Just below a robot's elbow, this cross block ties the arm's side plates together while the elbow's parts swing through it. Make 150 a year.

- Datum: the elbow axis; y across, x to the rear, depths below the axis.
- The plates' inner faces are at y = −39 and 24, with M3 screws at x = ±15, depth 25. The far plate has two more at depth 45.
- Bearing blocks stand on it at depth 18, each with a tongue 12 mm wide and 4 mm high at x = 0, against either plate.
- A motor sweeps a 45 mm radius between y = ±16. A wheel of 32.6 mm radius turns between y = −33.5 and −24.5.
- Two idlers, 12 mm across and 9 mm long, sit at x = ±15, depth 45, centred on y = −29. The belt passes inside them. Each M3 axle screw clamps with 1 kN.
- The folded forearm comes to x = −20 at depth 34 and −24 at depth 49, from y = −20.5 to 23.5.
- Nothing below depth 51.

What remains after the moving parts have had their room is a trough. A hollow of 46 mm radius clears the motor and leaves a floor 5 mm thick in the middle, rising to 11 mm at the sides. A second hollow, of 34 mm radius, clears the wheel. The front edge is bevelled for the folded forearm.

The idlers sit in a bay 9.2 mm wide, which gives their hubs 0.2 mm of float. The axle screws would pull the bay shut, so two posts outside the belt and a web between its runs bridge it. Together they measure about 330 mm², and two screws at 1 kN press them with 2,000/330 = 6 MPa on average. The screws pull 5 mm below the middle of that section, which adds 12 MPa at the web's lower edge: 18 MPa in all, where PETG yields at about 45. The axles' nuts slide into slots from below. On its own, each nut would bear on 17 mm² of PETG, and 1,000/17 = 59 MPa would sink it. So a washer 9 mm across and 0.8 mm thick goes under it, in a step 9.3 mm wide and 1.1 mm deep on the slot's bay side, and the pressure is 1,000/55 = 18 MPa. The step ends in an arc round the screw: that centres the washer, and leaves 1.8 mm of wall at the front bevel, where a square corner would leave under 1 mm.

Notches in the top take the bearing blocks' tongues with 0.4 mm of room, and threaded inserts take the side plates' screws. So many hollows in one piece suit printing. PETG is used because a warm motor swings inside, and it prints upright with the trough open at the top.

The model, in CadQuery:

```python
"""Arm bridge. The upper cross block, hollowed for the roll motor's swing. Two posts and a web carry its near wall across the belt's bay,
and take the clamp of the idlers' axle screws; the idlers' hubs have end float.
Here z runs up from the shoulder axis: the elbow axis is at z = 110, and a depth below it is 110 - z."""

import math
import cadquery as cq

UPPER_ARM = 110  # shoulder axis to elbow axis
PLAY = 0.3  # across a washer, and over the height of a nut and its washer, in their slot
END_FLOAT = 0.2  # of the idlers' hubs in their bay
TONGUE, TONGUE_PLAY = (12, 4), 0.4  # wide, high; keys a bearing block into the piece that it stands on, until the side plate's screws fix it
CLEAR = {2: 2.4, 2.5: 2.9, 3: 3.4, 4: 4.5}
NUT = {2: (4, 1.6), 3: (5.5, 2.4), 4: (7, 3.2), 10: (16, 5)}  # across flats, high
WASHER = {2.5: (2.7, 8, 0.8), 3: (3.2, 9, 0.8), 4: (4.3, 12, 1)}  # DIN 9021: bore, outside, high
BEARINGS = {"6805": (25, 37, 7, 28.8), "6900": (10, 22, 6, 13.8), "688": (8, 16, 5, 10.6),
            "6800": (10, 19, 5, 12.9), "6702": (15, 21, 4, 17)}  # bore, outside, width, inner ring
PITCH = 2
PITCH_LINE = 0.254
TEETH = {"base": (30, 144), "shoulder": (30, 120), "elbow": (20, 100), "roll": (20, 56), "pitch": (20, 42)}
IDLERS = {4: (7, 13, 10), 3: (5.5, 12, 8)}  # by bore: hub, roller, face
IDLER_END = 0.5  # the hub stands so far beyond the roller
ARM_NEAR, ARM_FAR = -39, 24  # inner faces of the side plates
ARM_EDGE = [(17, -14), (26.3, 50), (14, 126)]  # the arc of the plates' rear edge
ELBOW_BELT_Y = -29
BRIDGE_Z, BRIDGE_HALF, SWING_R, SWING_HALF = (59, 92), 23, 46, 17
IDLER_SCREWS, IDLER_NUT_Y = [(-15, 65), (15, 65)], -21.5  # y of the face that the nuts' washers bear on
BRIDGE_POST = [(BRIDGE_HALF, 72), (14.5, 72), (20, 80), (BRIDGE_HALF, 80)]  # over each idler, outside the belt
BRIDGE_WEB = [(6, BRIDGE_Z[0]), (6, 67), (11, 75.5)]  # between the belt's runs
CAP_LOWER_SCREWS = [(-15, 85), (15, 85)]
FORE_Y = (-20.5, 18.5)


def side(y):
    """The plane of a side view; its sketches are extruded toward -y."""
    return cq.Workplane("XZ", origin=(0, y, 0))


def bosses(spots, d, start, end):
    """Cylinders along y."""
    return side(max(start, end)).pushPoints(spots).circle(d / 2).extrude(abs(end - start))


def insert_holes(spots, screw, mouth, floor):
    return bosses(spots, screw + 1, mouth, floor)


def block(xs, ys, zs):
    size = [abs(b - a) for a, b in (xs, ys, zs)]
    return cq.Workplane("XY").box(*size, centered=False).translate((min(xs), min(ys), min(zs)))


def prism(points, start, end):
    """A side view's polygon, extruded between two y."""
    return side(max(start, end)).polyline(points).close().extrude(abs(end - start))


def notch(x, z, ys):
    """The notch that takes a key hanging from the height z."""
    wide, high = (size + TONGUE_PLAY for size in TONGUE)
    return block((x - wide / 2, x + wide / 2), ys, (z - high, z))


def both_sides(half):
    """An outline from its half on the +x side."""
    return [*half, *[(-x, z) for x, z in half[::-1]]]


def tip_r(teeth):
    """Outside radius of a GT2 wheel."""
    return teeth * PITCH / math.tau - PITCH_LINE


ELBOW_AXIS = (0, UPPER_ARM)
RADII = {joint: [tip_r(n) for n in pair] for joint, pair in TEETH.items()}
ELBOW_BEARING = BEARINGS["688"][2]
IDLER_Y = (ELBOW_BELT_Y - IDLERS[3][2] / 2 - IDLER_END, ELBOW_BELT_Y + IDLERS[3][2] / 2 + IDLER_END)


def arm_body(bottom, top, half=30):
    """The space within the side plates' outline between two heights."""
    rear_low, rear_mid, rear_high, front_high, front_mid, front_low = both_sides(ARM_EDGE)
    return (
        side(ARM_FAR)
        .moveTo(*rear_low)
        .threePointArc(rear_mid, rear_high)
        .lineTo(*front_high)
        .threePointArc(front_mid, front_low)
        .close()
        .extrude(ARM_FAR - ARM_NEAR)
        .intersect(block((-half, half), (ARM_NEAR, ARM_FAR), (bottom, top)))
    )


(bottom, top), half, (nut_flats, nut_high), (_, washer, washer_high) = BRIDGE_Z, BRIDGE_HALF, NUT[3], WASHER[3]
step_wide, step_end = washer + PLAY, IDLER_NUT_Y + washer_high + PLAY
wall, cheek = IDLER_Y[0] - END_FLOAT / 2, IDLER_Y[1] + END_FLOAT / 2

# the bay
bay = (
    block((-half, half), (wall, cheek), (bottom, top))
    .cut(prism(BRIDGE_POST, wall, cheek))
    .cut(prism([(-x, z) for x, z in BRIDGE_POST], wall, cheek))
    .cut(prism(both_sides(BRIDGE_WEB), wall, cheek))
)

bridge = (
    arm_body(bottom, top, half)
    .cut(bosses([ELBOW_AXIS], 2 * SWING_R, -SWING_HALF, SWING_HALF))
    .cut(bay)
    .cut(block((-half, half), (cheek, -SWING_HALF), (BRIDGE_POST[-1][1], top)))
    # room for the wheel
    .cut(bosses([ELBOW_AXIS], 2 * (RADII["elbow"][1] + 2.4), ARM_NEAR + ELBOW_BEARING, -SWING_HALF))
    # room for the folded forearm
    .cut(prism([(-half, 61), (-18.4, 76), (-18.4, top), (-half, top)], FORE_Y[0] - 1, ARM_FAR))
)
for ys in ((ARM_NEAR, wall), (SWING_HALF, ARM_FAR)):
    bridge = bridge.cut(notch(0, top, ys))
bridge = bridge.cut(bosses(IDLER_SCREWS, CLEAR[3], ARM_NEAR, -SWING_HALF))

# steps for the washers that keep the axles' nuts from sinking in
for x, z in IDLER_SCREWS:
    step = block((x - step_wide / 2, x + step_wide / 2), (IDLER_NUT_Y, step_end), (z - (top - bottom), z))
    bridge = bridge.cut(step.union(bosses([(x, z)], step_wide, IDLER_NUT_Y, step_end)))
for x, z in IDLER_SCREWS:  # the axles' nuts are pushed into slots from below, with their washers
    bridge = bridge.cut(
        block((x - nut_flats / 2, x + nut_flats / 2), (step_end, step_end + nut_high), (bottom, z + 0.6 * nut_flats))
    )

bridge = bridge.cut(insert_holes(CAP_LOWER_SCREWS, 3, ARM_NEAR, wall))
bridge = bridge.cut(insert_holes(IDLER_SCREWS + CAP_LOWER_SCREWS, 3, ARM_FAR, SWING_HALF))

result = bridge
```
